- Trim band round the front half of a toy robot's neck opening. It also holds the microphone and lets sound in.
- Datum: middle plane x = 0, shell seam y = 0 with the front at −y, floor z = 0. All in mm.
- Below it, the ABS front shell ends in a V: apex at z 111.3 in the plane y = 0, rounded at 35, rising 0.175 per mm sideways. The joint face falls 1.5° toward the front.
- Above it the head needs room: stay under the arc through (y, z) = (0, 122.9), (−21, 125.5), (−36, 129.2).
- Outside flush with the chest: half width 48 at z 110 and 42 at z 120, depth about 0.915 of that.
- Inside, the shell's wall is 2.4 thick, and its deck has its top at z 109.5 at the seam, rising 0.6° toward the front.
- Microphone in a soft boot, 6.4 across and 3 long, axis along y at x 0, z 117.2, front end at y −36.9.
- Children will pick at the edges. 30,000 a year.

The collar has to sit flush in a V and stay there when small fingers pick at it. I mould it in ABS, so that solvent cement fuses it to the ABS shell.

The wall is 2.4 mm and follows the chest's curve. The V edge alone is a narrow band to cement. Two legs, 1.4 mm thick at x ±31, therefore reach down behind the shell's wall to just above the deck. They catch behind that wall when a finger pulls the collar forward. The legs grow deeper toward the front while the deck rises, so their lower edge starts 0.8 mm above the deck and still clears it by 0.3 mm at the wall. If it started 0.3 mm lower, only 0.02 mm would be left there, and a little moulding error would hold the V joint open.

A boss 8.6 mm across stands behind the front for the microphone. Its pocket is 6.2 mm wide and 3 mm deep, so the 6.4 mm boot is squeezed and needs no clip. A slot of 3.2 × 2 mm leads sound in from the front.

The piece ends at the seam and draws straight forward out of its tool. The 1.5° fall of the V gives that edge its draft, except in front of the legs. Only the tool's front half reaches the edge there, and over 4.2 mm of wall the fall would make an undercut of 0.11 mm. Across each leg's width the edge therefore rises 0.6° toward the front. This leaves a gap in the V joint there, 2 mm wide and up to 0.24 mm high at the outside.

The part in CadQuery (millimetres):

```python
"""Collar."""

import math
import cadquery as cq

WALL = 2.4  # shells
RIB = 1.4  # at its tip
DRAFT = 0.6  # degrees on ribs, bosses and cores
PAST = 1.5  # round shapes have their middle this far beyond the parting, which gives them draft
TORSO_ROWS = [(17.8, 1), (18.3, 12), (20.7, 24.5), (26, 37), (33.5, 47), (43, 53), (54, 56.3), (65.5, 58), (77, 58.6), (89, 57.4), (100, 54.4), (111, 49.6), (121, 43.4), (131, 35.7)]  # z, half width
TORSO_DEPTH, TORSO_FULL = 0.925, 2.15  # depth over width; fullness
BIB_STEP = 1.7  # chest and shoulders lie this much under the belly
NECKLINE = [(0, 122.9), (21, 125.5), (36, 129.2)]  # the rim under the head: from the seam, z
COLLAR_TIP, COLLAR_RISE, COLLAR_ROUND, COLLAR_LEAN = 111.3, 0.175, 35, 1.5
DECK_Z = 107.5
DECK_T = 2
MIC_Z, MIC_SLOT = 117.2, (3.2, 2)
MIC_FLOOR, BOOT_D, BOOT_L = -36.9, 6.2, 3
COLLAR_TAB_X, COLLAR_TAB_Y, COLLAR_TAB_L = 31, -9, 31
COLLAR_TAB_FRONT = 25  # from the seam to the legs' front at the V edge


def sin(degrees):
    return math.sin(math.radians(degrees))


def cos(degrees):
    return math.cos(math.radians(degrees))


def tan(degrees):
    return math.tan(math.radians(degrees))


def pillar(tip, long, d):
    """A boss, or the pin that cores one: d at its tip, thickening toward the front."""
    return cq.Workplane(obj=cq.Solid.makeCone(d / 2, d / 2 + long * tan(DRAFT), long, cq.Vector(*tip), cq.Vector(0, -1, 0)))


def blade(tip, long, x0, x1, y0, y1):
    """A rib, or the steel that forms a notch: a rectangle at its tip, thickening along the tip's plane's z."""
    grow = 2 * long * tan(DRAFT)
    root = cq.Plane(
        origin=tip.toWorldCoords(((x0 + x1) / 2, (y0 + y1) / 2, long)),
        xDir=tip.xDir,
        normal=tip.zDir * -1,
    )
    return cq.Workplane(root).rect(x1 - x0 + grow, y1 - y0 + grow).extrude(long, taper=DRAFT)


def oval(half, up, z, full=2.0, start=90, count=32):
    """A closed smooth outline at height z: fullness 2 is an ellipse, 4 nearly a rounded square."""
    points = []
    for k in range(count):
        c, s = cos(start + 360 * k / count), sin(start + 360 * k / count)
        reach = (abs(c) ** full + abs(s) ** full) ** (-1 / full)
        points.append(cq.Vector(half * c * reach, PAST + up * s * reach, z))
    edge = cq.Edge.makeSpline(points, periodic=True, parameters=list(range(count + 1)))
    return cq.Wire.assembleEdges([edge])


def egg(inset):
    """The torso's outside, moved inward."""
    outlines = []
    for k, (z, half) in enumerate(TORSO_ROWS):
        (z0, half0), (z1, half1) = TORSO_ROWS[max(k - 1, 0)], TORSO_ROWS[min(k + 1, len(TORSO_ROWS) - 1)]
        normal = cq.Vector(z1 - z0, half0 - half1).normalized() * inset if k else cq.Vector(0, -inset)
        outlines.append(
            oval(half - normal.x, half * TORSO_DEPTH + PAST * (half / 60) - normal.x, z - normal.y, full=TORSO_FULL)
        )
    return cq.Workplane(obj=cq.Solid.makeLoft(outlines))


def above_neckline():
    """The room of the head over the torso's rim."""
    start, middle, end = [(-y, z) for y, z in NECKLINE]
    return (
        cq.Workplane("YZ")
        .moveTo(*start)
        .threePointArc(middle, end)
        .lineTo(-150, end[1])
        .lineTo(-150, 200)
        .lineTo(5, 200)
        .lineTo(5, start[1])
        .close()
        .extrude(150, both=True)
    )


def above_collar_line():
    """All over the V in which the collar sits, from the parting to the front."""
    slope = math.atan(COLLAR_RISE)
    x = COLLAR_ROUND * math.sin(slope)  # where the round meets the straight edges
    z = COLLAR_TIP + x * COLLAR_RISE
    bottom = COLLAR_TIP + COLLAR_ROUND * (1 / math.cos(slope) - 1)
    vee = (
        cq.Workplane("XZ")
        .moveTo(-x, z)
        .threePointArc((0, bottom), (x, z))
        .lineTo(150, COLLAR_TIP + 150 * COLLAR_RISE)
        .lineTo(150, 210)
        .lineTo(-150, 210)
        .lineTo(-150, COLLAR_TIP + 150 * COLLAR_RISE)
        .close()
        .val()
    )
    fall = cq.Vector(0, -1, -tan(COLLAR_LEAN))
    return cq.Workplane(obj=cq.Solid.extrudeLinear(cq.Face.makeFromWires(vee), fall * 150))


def collar_tabs(long=COLLAR_TAB_L):
    """Two legs that end just above the deck, just inside the shell's wall."""
    tip = cq.Plane(origin=(COLLAR_TAB_X, COLLAR_TAB_Y, 0), xDir=(1, 0, 0), normal=(0, -1, 0))
    tab = blade(tip, long, -RIB / 2, RIB / 2, DECK_Z + DECK_T + 0.9, NECKLINE[0][1] - 1.5)
    return tab.mirror("YZ", union=True)


def edge_steels(long=COLLAR_TAB_L):
    """The tool's front half forms the V edge in front of each leg; there the edge rises toward the front, for draft."""
    top = COLLAR_TIP + COLLAR_RISE * COLLAR_TAB_X - COLLAR_TAB_FRONT * tan(COLLAR_LEAN) - (COLLAR_TAB_FRONT + COLLAR_TAB_Y) * tan(DRAFT)
    tip = cq.Plane(origin=(COLLAR_TAB_X, COLLAR_TAB_Y, top), xDir=(1, 0, COLLAR_RISE), normal=(0, -1, 0))
    return blade(tip, long, -RIB / 2 - 0.1, RIB / 2 + 0.1, -1, 0).mirror("YZ", union=True)


def make_collar():
    mic = (0, MIC_FLOOR + BOOT_L, MIC_Z)
    room = egg(BIB_STEP + WALL).cut(pillar(mic, 12, BOOT_D + 2.4))
    vee = above_collar_line()
    tabs = collar_tabs()
    return (
        egg(BIB_STEP)
        .intersect(vee)
        .cut(above_neckline())
        .cut(room)
        .union(tabs.intersect(egg(BIB_STEP + WALL / 2)).intersect(vee))
        .cut(edge_steels())  # before the legs, which stay whole
        .union(tabs.intersect(egg(BIB_STEP + WALL + 0.1)))
        .cut(cq.Workplane("XZ", origin=mic).circle(BOOT_D / 2).extrude(BOOT_L))
        .cut(cq.Workplane("XZ", origin=mic).slot2D(*MIC_SLOT).extrude(12))
    )


result = make_collar()
```
